Two 7005 angular contact bearings stand back to back on a spindle shaft that turns at up to 30,000 rpm. I need the piece that holds their inner rings apart, 200 a year.

The shaft seat is 25.002 mm, within 0.003 mm. The outer rings are already held 5.000 mm apart by a fixed ring with a 40 mm bore. The inner rings have end faces from 25 to 32 mm in diameter, and the bearing seals begin just outside that.

The inner rings are a light press on the shaft, which swells them and raises the preload. To come back to 70 N as mounted, they should stand about 0.008 mm further apart than the outer rings. The exact figure is measured for each shaft before assembly. A nut clamps the inner rings and this piece together, and tool thrust can add 200 N.

Everything here depends on length. In a back-to-back pair, moving the inner rings apart lowers the preload, so this ring is 5.008 mm long against 5.000 mm between the outer rings. Its end faces are ground last, to the figure measured on each shaft.

It is turned from 100Cr6, hardened and ground. Soft faces could bed in under the nut's clamping, and a few thousandths lost there would change the preload. Bearing steel also grows with heat at the same rate as the rings beside it.

The 25.008 mm bore has 0.006 mm of play on the shaft. The ring slides on without force, yet sits only 0.003 mm off centre. With a mass of about 10 g, that gives 0.010 × 3e-6 × 3,142² = 0.3 N of unbalance at 30,000 rpm.

The 31 mm outside stays within the inner rings' 32 mm faces, clear of the seals, and leaves 4.5 mm to the fixed ring.

The model, in OpenSCAD:

```openscad
// Inner spacer.

$fn = 180;

FRONT_BORE = 25;  // 7005
RING_PLAY = 0.006;
SPACER_H = 5;
INNER_SPACER_D = 31;
INNER_SPACER_H = SPACER_H + 0.008;  // ground to suit the fit of the inner rings, for a preload of 70 N as mounted
FRONT_SEAT = FRONT_BORE + 0.002;
RING_BORE = FRONT_SEAT + RING_PLAY;
EDGE = 0.3;

// A ring with all four edges chamfered.
module ring(bore, outside, height, edge = EDGE) {
    rotate_extrude()
        polygon([
            [bore / 2, edge],
            [bore / 2 + edge, 0],
            [outside / 2 - edge, 0],
            [outside / 2, edge],
            [outside / 2, height - edge],
            [outside / 2 - edge, height],
            [bore / 2 + edge, height],
            [bore / 2, height - edge]
        ]);
}

ring(RING_BORE, INNER_SPACER_D, INNER_SPACER_H);
```
